The front brush of a pool robot is two drums in line, and they need a common bearing where they meet. When the robot turns on the spot the drums run in opposite directions, each at 104 rpm.

Measure from the robot's middle. Each drum starts at 3 mm and has a bore that is 18.6 mm wide there and narrows to 18.3 at 20 mm. At 21.5 mm three ribs in the bore reach in to a radius of 7.2. In the gap between the drums stands a chassis web, 2.8 mm thick at the brush's axis, with a fork that is open to the front. The fork is 18.2 mm high at its root, 18.8 at the brush's axis and 19.3 at its tips. The bearing lies in that fork.

If the robot is set down dry on a step, the middle of the brush may take 50 N. There is sand in the water, and no grease.

A plain acetal tube does it: it runs in water without grease, and needs no fastening, as drums and fork hold it on all sides.

It is 40 mm long, so each drum runs on 17 mm of it, and the ribs stop it after 1.5 mm of play at either end. The diameter is 18 mm in the middle, which leaves 0.8 up and down in the fork, and falls to 17.6 near the ends. The play in the drums is thus about 0.7 mm all along, enough for fine sand to wash through.

With 50 N the fork presses on it with 50 / (18 x 2.8) = 1 MPa, little for acetal. The wall is 2.6 mm in the middle. The end faces reach from radius 6.6 to 8.3, so they meet the ribs safely. The tube is moulded and parted at its middle, and the taper both ways is its draft. Chamfered ends help the drums on.

CAD program (CadQuery, mm):

```python
"""Centre bush."""

import cadquery as cq

CENTRE_D = 18
CENTRE_L = 40

r, end = CENTRE_D / 2, CENTRE_L / 2

# The half section (r, z) of a round piece.
result = (
    cq.Workplane("XZ")
    .polyline([
        (r, 0),
        (r - 0.2, end - 1),
        (r - 0.7, end),
        (r - 2.4, end),
        (r - 2.6, 0),
        (r - 2.4, -end),
        (r - 0.7, -end),
        (r - 0.2, 1 - end),
    ])
    .close()
    .revolve(360, (0, 0), (0, 1))
)
```
